Front half of a toy robot's head. It meets the rear half in the plane x = 0. Datum: midway between the ears, x forward, z up.

Styling gives a skin round the z axis: radius 20.5 at z = -29, 34 at -12, 35 at 0, 32 at 15 and 25 at 27.

Half of each seat is yours:
- a cap 48 mm across, flange 50, resting at z = 23, with a 3 mm wide key that hangs 1.4 mm below it at the front;
- ear discs 30 mm across, flanges 32.6, resting at y = ±27.8;
- the neck's eight-sided spigot, 21 mm over its corners, through the underside.

An oval eye window, 46.8 x 25 mm, fills the face at z = 1.8. Lamp board and diffuser are clamped behind it at y = ±8, z = -17, against x = 21.

A child leans on the cap with 100 N and twists the head with 28 N at its rim. 50,000 a year.

The split at x = 0 halves every seat, so cap, ears and neck are simply laid in and trapped when the head closes. It also lets the shell draw straight forward without slides. I mould it in white ABS with a 1.9 mm wall, for gloss and for drops.

Ledges inside carry the flanges: one under the cap with its top at z = 23, one behind each ear at 27.8. They thicken along the pull so that they release. A 3.4 mm slot in the cap's ledge takes the key.

The window's opening is 0.1 mm larger all round and drafted by 1°.

Four bosses, 5.4 mm across, stand at y = ±19, z = 16 and -21. They take tapping screws from behind, so no screw shows in the face. Two shorter ones end at x = 21 and clamp the lamp board's stack. A 1 mm tongue along the seam laps into the rear half and keeps the skins flush.

CAD program (CadQuery, mm):

```python
"""Head front."""

import math
import cadquery as cq

WALL = 1.9
DRAFT = 1.0
PIN_DRAFT = 0.6
SEAM_GAP, LIP, PLAY = 0.1, 1.0, 0.1  # each half stops short of its seam; the lip that laps it; play of located pieces
SKIN = 0.45  # bosses and ribs end this far under the outer skin
CONE = 6  # round faces that stand along the pull lean by this much, so that they draw
FAR = 400  # beyond the product
PILOT_D = 2.1
BOSS_D = 5.4
HEAD_ROWS = [(-29.2, 20.5), (-27, 24), (-20, 30.4), (-12, 33.9), (-3, 35.3), (6, 34.8), (15, 32.3), (22, 28.8), (27.3, 24.8)]  # height, radius
CAP_R = 24
CAP_FLANGE_R = 25
CAP_SEAT = 23
CAP_KEY = (3, 1.4)  # width and depth of the cap's two keys, one in each half of the head, that keep it from turning
EAR_R = 15
EAR_FLANGE_R = 16.3
EAR_SEAT = 27.8
VISOR_HALF, VISOR_HIGH, VISOR_Z = 23.4, 25, 1.8
HEAD_SCREWS, HEAD_SEAT = [(y, z) for y in (-19, 19) for z in (16, -21)], 4
EYE_SCREWS = [(-8, -17), (8, -17)]
EYE_BOSS = 21
SPIGOT_R = 10.5
OUT = cq.Plane((0, 0, 0), (-1, 0, 0), (0, 1, 0))  # sketches read (-x, z); its heights read y


def tan(degrees):
    return math.tan(math.radians(degrees))


def size_at(rows, place):
    """The value on a smooth curve that passes through the rows and never overshoots them."""
    place = min(max(place, rows[0][0]), rows[-1][0])
    k = max(i for i in range(len(rows) - 1) if rows[i][0] <= place)
    rate = lambda i: (rows[i + 1][1] - rows[i][1]) / (rows[i + 1][0] - rows[i][0])
    blend = lambda p, q: 2 * p * q / (p + q) if p * q > 0 else 0
    p, q = blend(rate(max(k - 1, 0)), rate(k)), blend(rate(k), rate(min(k + 1, len(rows) - 2)))
    step = rows[k + 1][0] - rows[k][0]
    t = (place - rows[k][0]) / step
    return (1 + 2 * t) * (1 - t) ** 2 * rows[k][1] + t * t * (3 - 2 * t) * rows[k + 1][1] + step * t * (1 - t) * ((1 - t) * p - t * q)


def inside(rows, place, inset):
    """That value for a skin that lies inset further in, measured square to the slope."""
    turns = [math.radians(a) for a in range(-80, 81, 5)]
    return min(size_at(rows, place + inset * math.sin(a)) - inset * math.cos(a) for a in turns)


def stations(rows, start, end, count):
    """Places from start to end, at even steps along the rows' curve."""
    fine = [start + (end - start) * k / 200 for k in range(201)]
    run = [0]
    for a, b in zip(fine, fine[1:]):
        run.append(run[-1] + math.hypot(b - a, size_at(rows, b) - size_at(rows, a)))
    return [size_at(list(zip(run, fine)), run[-1] * k / (count - 1)) for k in range(count)]


def head_form(inset):
    """The head's round body, inset from its outer skin; its ends rise to the axis."""
    start, end = HEAD_ROWS[0][0] + inset, HEAD_ROWS[-1][0] - inset
    points = [(-inside(HEAD_ROWS, h, inset), h) for h in stations(HEAD_ROWS, start, end, 15)]
    return (
        cq.Workplane("XZ")
        .moveTo(*points[0])
        .spline(points[1:], includeCurrent=True)
        .lineTo(0, end - points[-1][0] * tan(CONE))
        .lineTo(0, start + points[0][0] * tan(CONE))
        .close()
        .revolve(360, (0, 0), (0, 1))
    )


def past_x(by):
    """All that lies more than by beyond the seam at x = 0."""
    return cq.Workplane("XY").box(FAR - by, 2 * FAR, 2 * FAR).translate((-(FAR + by) / 2, 0, 0))


def turned(profile, at):
    """The profile's corners (x, radius) revolved about the line along x through at (y, z)."""
    return cq.Workplane("XY", origin=(0, *at)).polyline(profile).close().revolve(360, (0, 0), (1, 0))


def boss(at, seat, root):
    return turned([(seat, 0), (seat, BOSS_D / 2), (root, BOSS_D / 2 + (root - seat) * tan(PIN_DRAFT)), (root, 0)], at)


def pilot(at, seat, floor):
    """The hole that a tapping screw cuts its thread in, with a lead-in."""
    r = PILOT_D / 2
    return turned([(seat - 1, 0), (seat - 1, r + 0.3), (seat, r + 0.3), (seat + 0.3, r), (floor, r - (floor - seat) * tan(PIN_DRAFT)), (floor, 0)], at)


def wall_height(room, at, seat):
    """Where the line of a boss, from its seat, leaves the room."""
    line = cq.Edge.makeLine(cq.Vector(seat, *at), cq.Vector(60, *at))
    return max(v.X for v in line.intersect(room.val()).Vertices())


def ledge(section, low, high, true_at):
    """A wall across a half shell. It lies between the heights low and high at true_at from the seam, and thickens along the pull."""
    grow = lambda reach: (reach - true_at) * tan(PIN_DRAFT)
    corners = [(-3, low - grow(-3)), (40, low - grow(40)), (40, high + grow(40)), (-3, high + grow(-3))]
    return cq.Workplane(section).polyline(corners).close().extrude(40, both=True)


HEAD_FLOOR = HEAD_ROWS[0][0] - (HEAD_ROWS[0][1] - SPIGOT_R * math.cos(math.pi / 8)) * tan(CONE)  # the underside, at the neck's spigot

clip, room = head_form(SKIN), head_form(WALL)
half = head_form(0).cut(room)

# ledges that carry the cap and the ears
cap_ledge = ledge("XZ", CAP_SEAT - 1.6, CAP_SEAT, CAP_FLANGE_R).cut(cq.Workplane("XY").circle(CAP_R - 3).extrude(40))
ear_ledge = (
    ledge("XY", EAR_SEAT - 1.5, EAR_SEAT, EAR_FLANGE_R)
    .cut(cq.Workplane(OUT).circle(EAR_R - 3).extrude(40))
    .intersect(clip)
)
half = half.union(cap_ledge.intersect(clip)).union(ear_ledge).union(ear_ledge.mirror("XZ"))

# the seam, with its tongue
tongue = head_form(WALL / 2 + PLAY / 2).cut(past_x(LIP))
half = half.cut(past_x(-SEAM_GAP).cut(tongue))

# the seats of cap, ears and neck, which the seam halves
cap_notch = cq.Workplane("XY", origin=(0, 0, CAP_SEAT + 0.5)).circle(CAP_R + 0.15).extrude(40 - CAP_SEAT - 0.5)
ear_notch = cq.Workplane(OUT).workplane(offset=EAR_SEAT + 0.8).circle(EAR_R + 0.15).extrude(45 - EAR_SEAT - 0.8)
neck_notch = (
    cq.Workplane("XY", origin=(0, 0, HEAD_FLOOR - 10))
    .transformed(rotate=(0, 0, 22.5))
    .polygon(8, 2 * (SPIGOT_R + 0.15))
    .extrude(14)
)
half = half.cut(cap_notch).cut(ear_notch).cut(ear_notch.mirror("XZ")).cut(neck_notch)

keyway = (
    cq.Workplane("YZ", origin=(CAP_R - 5, 0, CAP_SEAT - 1.3))
    .rect(CAP_KEY[0] + 4 * PLAY, 3.4)
    .extrude(5.3, taper=DRAFT)
)
half = half.cut(keyway)

# screw bosses
posts = [(at, HEAD_SEAT) for at in HEAD_SCREWS] + [(at, EYE_BOSS) for at in EYE_SCREWS]
for at, seat in posts:
    half = half.union(boss(at, seat, 40).intersect(clip))
for at, seat in posts:
    half = half.cut(pilot(at, seat, wall_height(room, at, seat) - 0.6))


def visor_radii(x):
    return VISOR_HALF + PLAY - (x - 26) * tan(DRAFT), VISOR_HIGH / 2 + PLAY - (x - 33) * tan(DRAFT)


# the eye window's oval, drawn in toward the face
visor = (
    cq.Workplane("YZ", origin=(10, 0, VISOR_Z))
    .ellipse(*visor_radii(10))
    .workplane(offset=35)
    .ellipse(*visor_radii(45))
    .loft(ruled=True)
)

result = half.cut(visor)
```
